We need 1,600 wheels a year to turn a rubber track round at the ends of a small tracked machine. The track's inner face must run at a radius of 92 mm, and its steel guide horns stand 16 mm inward from there, up to 17 mm each side of the wheel's middle plane; the wheel turns on two 6204 bearings, 47 mm outside and 14 mm wide, whose outer faces lie 38 mm from that plane, between cheeks 45 mm from it. Track tension loads it with 2 kN, a jammed track with 7 kN, and it runs in soil, stones and water.

Two rims must straddle the horns, so the wheel has a groove 36 mm wide between them. That leaves 1 mm beside each horn. Sand casting in ductile iron gives this shape with a ring core for the groove, and stands knocks from stones.

- Each rim is 20 mm wide and 9 mm thick.
- Each rim hangs on its own web of six spokes, 13 mm wide and 12 mm thick. At that thickness they feed the rims with iron as the casting freezes.
- The windows between the spokes save weight and let soil out of the groove.
- Even if one pair of spokes took all 7 kN, it would see 7,000 / 312 = 22 MPa from the direct load. Each rim's middle lies 4 mm outboard of its web's, so bending adds 3,500 x 4 / (13 x 12² / 6) = 45 MPa. Ductile iron yields at 250 MPa or more, so the sum of 67 MPa is safe.

Only rims, hub ends and bearing seats are turned. Each bearing takes 3.5 kN in a jam, about half its static rating.

CAD program (CadQuery, mm):

```python
"""Idler."""

import math
import cadquery as cq

LEAD = 0.5  # lead-in chamfers
SLIP = 0.02  # how much smaller than the bearing its seat is bored, for a press fit
WHEEL_BEARING = (20, 47, 14)
IDLER_R = 92
SPOKES = 6
IDLER_HALF = 38
GROOVE_HALF = 18
RIM_T = 9
HUB_R = 31
HUB_CORE = 20
WEB_T = 12


def outline(corners):
    """A polygon from corners (u, v) or (u, v, radius)."""
    sketch = cq.Sketch().polygon([c[:2] for c in [*corners, corners[0]]])
    for u, v, *radius in corners:
        if radius:
            sketch.reset().vertices(cq.selectors.NearestToPointSelector((u, v, 0))).fillet(radius[0])
    return sketch.reset()


def wheel_casting(radius, half, spokes, stock=0):
    """A twin-rim wheel about z, as cast with so much machining stock. The rims straddle the track's horns."""
    edge, web = GROOVE_HALF + 20, GROOVE_HALF + WEB_T
    rim, inside = radius + stock, radius - RIM_T
    profile = outline([(HUB_CORE, 0), (HUB_R + 1, 0), (HUB_R + 1, GROOVE_HALF, 2), (rim, GROOVE_HALF), (rim - stock / 5, edge), (inside, edge), (inside - 0.5, web, 3),
                       (HUB_R + 0.5, web, 3), (HUB_R, half + stock), (HUB_CORE, half + stock)])
    wheel = cq.Workplane("XZ").placeSketch(profile).revolve(360, (0, 0, 0), (0, 1, 0))
    if spokes:
        # one window, between the flanks of two neighbouring spokes
        pitch = 2 * math.pi / spokes
        x, y = 13 / 2 / math.tan(pitch / 2), 13 / 2
        reach = 2 * inside
        flanks = [(x, y), (x + reach, y), (x + reach * math.cos(pitch), y + reach * math.sin(pitch)), (x, y)]
        sketch = (
            cq.Sketch()
            .circle(inside - 4)
            .circle(HUB_R + 4, mode="s")
            .polygon(flanks, mode="i")
            .vertices()
            .fillet(5)
            .reset()
        )
        window = (
            cq.Workplane("XY", origin=(0, 0, GROOVE_HALF))
            .placeSketch(sketch)
            .extrude(web - GROOVE_HALF, taper=-2)
        )
        for i in range(spokes):
            wheel = wheel.cut(window.rotate((0, 0, 0), (0, 0, 1), i * 360 / spokes))
    return wheel.mirror("XY", union=True)


def bearing_seats(half):
    """The room that is bored for a wheel's bearing, at +z."""
    seat, wide = WHEEL_BEARING[1] / 2 - SLIP / 2, WHEEL_BEARING[2]
    return (
        cq.Workplane("XZ")
        .polyline([(0, half - wide), (seat, half - wide), (seat, half - LEAD), (seat + LEAD, half), (0, half)])
        .close()
        .revolve(360, (0, 0, 0), (0, 1, 0))
    )


radius = IDLER_R
half = IDLER_HALF
spokes = SPOKES

seat = bearing_seats(half)
result = wheel_casting(radius, half, spokes).cut(seat).cut(seat.mirror("XY"))
```
